We need the rear wall of a tracked carrier's electrics bay, 40 a year, with no dedicated tooling. It closes the bay against rain and carries the controls.

Datum: the underside of the bay's floor and the machine's centre line. The side walls' inner faces are 464 mm apart. The 2 mm floor butts against the panel's inner face, and a frame lies on its top edge at height 109. Walls, floor and frame are welded mild steel.

Fixed places, all at height 50: the emergency stop (22.3 hole, 60 mm disc) on the centre line, and two M12 brake release handles 200 to each side, each pulled with about 40 N. Outside, two guards stand from 60 to 65 each side of the centre.

Place these yourself: isolator (22.3 hole, 48 mm body behind), 19 mm start button, 58 x 28 snap-in meter, M20 charging socket, M12 breather. Each has its own seal.

The neighbours are welded mild steel, so the panel is S235 too, 2 mm like the floor. It is a flat blank of 464 x 109 mm. The floor and frame stiffen its long edges, so it needs no folds, and the laser cuts outline and openings in one go. That suits 40 a year without tools.

Stop button and release handles have their places. All the rest but the breather go on the same line at height 50. To one side are the meter at 100 and the start button at 155; to the other, the charging socket at 95 and the isolator at 150. The isolator's 48 mm body then ends 26 mm short of the release handle's axis. The breather sits 30 mm above the socket, higher than the other openings and so further from splashes.

Round holes for the other threaded parts have 0.3 mm of play, and the meter's opening 0.4, so each part's own seal covers the gap. Powder coating follows welding.

CAD program (FreeCAD, mm):

```python
"""Rear panel. Carries the stop button, start button, meter, charging socket, isolator, breather and release handles

x = 0 is the machine's centre line, with x to the left; y is up, and the underside of the bay's floor lies at y = 116; z = 0 is the outside, with z into the bay.
"""

import FreeCAD as App
import Part
from FreeCAD import Vector

SIDES = (1, -1)  # left, right
SHEET = 2
HULL_Y = 235  # half the width over the cheeks, which are the bay's side walls
CHEEK_T = 3
TUB_Y = HULL_Y - CHEEK_T
TAIL_Z = 116
DECK_T = 6
DECK_TOP = 245
FRAME_TOP = DECK_TOP - DECK_T
LID_PAD = (20, 440, 6)  # two rubber pads, one over and one under the bay's lid; only their thickness, 6 each, counts here
LID_Z = FRAME_TOP - LID_PAD[2] - SHEET
HATCH_Z = LID_Z - LID_PAD[2]  # top edge of the panel, under the frame
HANDLE_D = 12
PANEL_Z, PANEL_HOLE = 166, 22.3  # IEC 60947-5-1
START_Y, METER_Y, SOCKET_Y, ISOLATOR_Y, RELEASE_Y, BREATHER_UP = -155, -100, 95, 150, 200, 30
METER, SOCKET_D, START_D, BREATHER_D = (58, 28), 20, 19, 12

panel = Part.makeBox(2 * TUB_Y, HATCH_Z - TAIL_Z, SHEET, Vector(-TUB_Y, TAIL_Z, 0))

width, height = METER[0] + 0.4, METER[1] + 0.4
window = Part.makeBox(width, height, SHEET, Vector(METER_Y - width / 2, PANEL_Z - height / 2, 0))
window = window.makeFillet(1, [e for e in window.Edges if e.BoundBox.ZLength > SHEET / 2])

cutters = [window]
for places, d in (([(0, PANEL_Z), (ISOLATOR_Y, PANEL_Z)], PANEL_HOLE), ([(SOCKET_Y, PANEL_Z)], SOCKET_D + 0.3), ([(START_Y, PANEL_Z)], START_D + 0.3),
                  ([(SOCKET_Y, PANEL_Z + BREATHER_UP)], BREATHER_D + 0.3), ([(s * RELEASE_Y, PANEL_Z) for s in SIDES], HANDLE_D + 0.3)):
    for x, y in places:
        cutters.append(Part.makeCylinder(d / 2, SHEET, Vector(x, y, 0)))

result = panel.cut(cutters)
Part.show(result)
```
